- Passes a gearmotor's torque into the plastic hub of a mower's drive wheel.
- Shaft: 12 mm, with one flat 5 mm from its axis. The flat starts at a shoulder, which is the datum.
- The hub's floor lies 28 mm outboard of the shoulder. The wheel is pushed on from outside and screwed to the shaft's end.
- The hub is glass-filled PP, 29 mm across outside. Its socket will be moulded to suit this part, with draft, so that it fits closely only over the outboard 7 mm.
- Torque: 3.1 N m, reversing often.
- Wet grass and soil, for years.
- 40,000 a year.

Plastic directly on the flat would carry the torque on a strip 3.3 mm wide and 28 mm long, at a mean arm of about 2.2 mm. That is 1,400 N on 93 mm², or 15 MPa, reversing all day. The hole would soon wear round.

A steel hexagon, 20 mm across flats, brings the pressure on the plastic down to about 4 MPa, even with only 7 mm of the socket bearing, and leaves about 2.5 mm of hub wall at its corners. Its corners are rounded to 1 mm, to spare the socket.

The bore copies the shaft with 0.1 mm on the diameter and 0.05 mm at the flat. The part fills the 28 mm from shoulder to floor, so it cannot wander and needs no fastener.

The section is the same all the way through. It can be pressed from stainless powder and sintered, flat included, with no broaching.

CAD program (build123d, mm):

```python
"""Wheel driver. Lies between the shoulder of the shaft's flat, at z = 5, and the floor of the hub, at z = 33; z runs outboard."""

import math
from build123d import *

def tan(degrees):
    return math.tan(math.radians(degrees))


DISC_Z = 33
HUB_Z = 5
DRIVER_FLATS = 20  # a steel hexagon spreads the torque of the shaft's flat into the hub
SHAFT_D = 12
SHAFT_FLAT = 5


def outline(corners, r=0, grow=0, z=0):
    """A closed outline through corners (x, y) or (x, y, radius), set out by grow all round."""
    points = [Vector(c[0], c[1], z) for c in corners]
    turn = math.copysign(1, sum(a.cross(b).Z for a, b in zip(points, points[1:] + points[:1])))
    bends = []
    for k, p in enumerate(points):
        a, b = (p - points[k - 1]).normalized(), (points[(k + 1) % len(points)] - p).normalized()
        angle = math.atan2(a.cross(b).Z, a.dot(b))
        mitre = Vector(a.Y + b.Y, -a.X - b.X).normalized() * turn
        p = p + mitre * (grow / math.cos(angle / 2))
        radius = corners[k][2] if len(corners[k]) > 2 else r
        radius = radius and max(radius + grow * turn * math.copysign(1, angle), 0.3)
        leg, rise = radius * abs(math.tan(angle / 2)), radius * (1 / math.cos(angle / 2) - 1)
        bends.append((p - a * leg, p + (b - a).normalized() * rise, p + b * leg) if radius else (p,))
    edges = []
    for bend, following in zip(bends, bends[1:] + bends[:1]):
        edges += [Edge.make_three_point_arc(*bend)] if len(bend) == 3 else []
        edges.append(Edge.make_line(bend[-1], following[0]))
    return Wire(edges)


def turned(profile, at=(0, 0), arc=360):
    """A profile (radius, z) revolved about the upright through at."""
    return Solid.revolve(Plane.XZ * Face(outline(profile)), arc, Axis.Z).translate((at[0], at[1], 0))


def peg(at, d, z0, z1, draft=0.6):
    """A round boss or hole, d across at z0, that narrows toward z1 by its draft."""
    return turned([(0, z0), (d / 2, z0), (d / 2 - abs(z1 - z0) * tan(draft), z1), (0, z1)], at)


def flatted(d, flat, z0, z1):
    """A round with one flat, that far from the axis."""
    return peg((0, 0), d, z0, z1, 0).split(Plane.YZ.offset(flat), Keep.BOTTOM)


def driver_bore(beyond=0):
    return flatted(SHAFT_D + 0.1, SHAFT_FLAT + 0.05, HUB_Z - beyond, DISC_Z + beyond)


with BuildPart() as driver:
    with BuildSketch(Plane.XY.offset(HUB_Z)):
        RegularPolygon(DRIVER_FLATS / 2, 6, major_radius=False)
        fillet(vertices(), 1)
    extrude(amount=DISC_Z - HUB_Z)
    add(driver_bore(), mode=Mode.SUBTRACT)

result = driver.part
```
